Driven wheel for a toy car, two per car, so 120,000 a year. Distances y are from the car's centre plane, in mm.

- Axle: steel hexagon, 3 across flats, ending at y = 45, with a groove 2.7 across from y = 41.0 to 42.3. It is 24.5 above the floor.
- Axle bush: ends at y = 33.85 and must not be clamped by the wheel.
- Tread: five self-adhesive foam pads, 2 thick and 22 wide. The gaps between them are 1.9 wide and step 3.5 aside, 12 from the inner edge.
- Rear cowl: an arch of 25.2 radius round the axle, reaching out to y = 56.8.

The wheel carries 25 N when a hand leans on the car, and passes on up to 0.06 N m. A child presses it on by hand or with light taps, and it must then stay on.

Axle height less foam gives a rim of 22.5 mm radius, and the pads make it 22 mm wide. A solid wheel of that size would be heavy and would sink in the mould. I fold the wall into a deep dish round a hub cap instead, in injection-moulded ABS, from a two-plate tool.

The hexagon drives the wheel through a socket 2.96 mm across flats. The socket is 11 mm deep and bottoms on the axle's end, which puts the inner face at y = 34 and leaves 0.15 mm to the bush.
A bead across the socket's corners could click into the axle's groove, but it couldn't leave the tool whole. The end of the core pin is 3.42 mm across corners and would have to come out through 2.9 mm, an 18% stretch, while ABS yields at 2 to 3% and the tool's steel shuts the hub in all round. Windows through the cap could free it from the tool, but the axle would still have to pass it: 3.46 mm across corners, a 19% stretch in the same solid hub, so the steel would shear the bead off. So the socket has no bead and runs plain to its floor, and the axle's groove stays empty.

The press then has to keep the wheel on. The hexagon is 0.04 mm larger than the socket, which strains the ABS by 1.3% and gives about 17 MPa on 90 mm² of flats. At a friction of 0.2 that holds about 300 N when dry, and light taps drive the wheel home. Creep may take half of it, and a hexagon 0.02 mm under size half again, which leaves about 75 N. Pull tests on machined ABS hubs, aged warm on the thinnest hexagons, have still to confirm this before the tool is cut.

Five ribs, 1.2 mm wide and 1.4 mm high, follow the stepped gaps. They show the child where each pad goes and stay below the foam. Four slots pass through the dish.

CAD program (CadQuery, mm):

```python
"""Rear wheel. Z runs along the axle and points out of the car; z = 0 is the wheel's inner face, at y = 34."""

import math
import cadquery as cq

DRAFT = 0.6  # on core pins, ribs and bores


def rise(run, angle):
    return run * math.tan(math.radians(angle))


REAR_RIM, REAR_WIDTH, REAR_INNER, REAR_PADS, REAR_STEP = 22.5, 22, 34, 5, 12
REAR_JOG = 3.5
RIB_WIDTH = 1.2
RIB_HEIGHT = 1.4
REAR_SLOT_ANGLE = 54
REAR_BAR_ANGLE = 8
HEX = 3
AXLE_LENGTH = 90


def cone(d, z0, z1, draft):
    """A round boss or core pin, d across at z0 and narrowing toward z1."""
    length = abs(z1 - z0)
    return cq.Workplane(obj=cq.Solid.makeCone(d / 2, d / 2 - rise(length, draft), length,
                                              cq.Vector(0, 0, z0), cq.Vector(0, 0, z1 - z0)))


def half_section(*points):
    """A round piece, revolved about Z: points are (radius, z)."""
    return cq.Workplane("XZ").polyline(points).close().revolve(360, (0, 0, 0), (0, 1, 0))


def slotted_head(d, top, angle=0):
    """The recess of a hub cap, with a bar left across it."""
    bar = cq.Workplane("XY", origin=(0, 0, top - 1.2)).rect(2 * d, 1.6).extrude(2.2, taper=3)
    return cone(d, top + 0.5, top - 0.9, 8).cut(bar.rotate((0, 0, 0), (0, 0, 1), angle))


def stepped_outline(width, step, jog, half, draft=0):
    """A rib, or the gap between two pads: it crosses the rim and steps aside on the way."""
    slant = half * math.tan(math.radians(22.5))
    low, high, aside = step - jog / 2, step + jog / 2, jog / 2
    near, far = half - rise(low + slant, draft), half - rise(width - high + slant, draft)
    return [(aside - near, 0), (aside + near, 0), (aside + half, low + slant), (half - aside, high + slant), (far - aside, width), (-far - aside, width),
            (-half - aside, high - slant), (aside - half, low - slant)]


def rim_rib(rim, width, step, jog):
    top = rim + RIB_HEIGHT
    crown = half_section((0, 0), (top - rise(step, 1), 0), (top, step), (top - rise(width - step, 1), width), (0, width))
    return (
        cq.Workplane("YZ")
        .workplane(offset=rim - 0.8)
        .polyline(stepped_outline(width, step, jog, RIB_WIDTH / 2, DRAFT))
        .close()
        .extrude(RIB_HEIGHT + 1.8)
        .intersect(crown)
    )


def wheel_slot(r0, r1, width, floor):
    height = 30 - floor
    grow = rise(height, 1)
    radius = width / 2 - 0.1
    bottom = cq.Sketch().rect(r1 - r0, width).vertices().fillet(radius)
    top = cq.Sketch().rect(r1 - r0 + 2 * grow, width + 2 * grow).vertices().fillet(radius + grow)
    return (
        cq.Workplane("XY")
        .placeSketch(bottom, top.moved(cq.Location(cq.Vector(0, 0, height))))
        .loft(ruled=True)
        .translate(((r0 + r1) / 2, 0, floor))
    )


rim, width, cap = REAR_RIM, REAR_WIDTH, 14
wheel = half_section((0, 0), (3.6, 0), (3.8, cap - 2.4), (6.4, cap - 2.4), (6.7, 3.5), (12.6, 3.5), (13.6, 16.3), (rim - 1.7, width - 1.9),
                     (rim - 1.4, 0), (rim - 0.13, 0), (rim, REAR_STEP),
                     (rim - 0.11, width), (rim - 1.2, width), (12.2, 17.3), (11.2, 5), (8.2, 5), (7.9, cap - 0.4), (7.5, cap), (0, cap))

rib = rim_rib(rim, width, REAR_STEP, REAR_JOG)
for k in range(REAR_PADS):
    wheel = wheel.union(rib.rotate((0, 0, 0), (0, 0, 1), 360 * (k + 0.5) / REAR_PADS))

slot = wheel_slot(10.6, 16.8, 2.4, 11)
for k in range(4):
    wheel = wheel.cut(slot.rotate((0, 0, 0), (0, 0, 1), REAR_SLOT_ANGLE + 90 * k))

wheel = wheel.cut(slotted_head(12.8, cap, REAR_BAR_ANGLE))

# the wheel bottoms on the axle's end, and the press of the plain socket keeps it on
floor = AXLE_LENGTH / 2 - REAR_INNER
flats = HEX - 0.04
wheel = wheel.cut(cq.Workplane("XY").polygon(6, 2 * flats / math.sqrt(3)).extrude(floor))
wheel = wheel.cut(cone(flats + 1, 0, 0.7, 40))  # lead-in

result = wheel
```
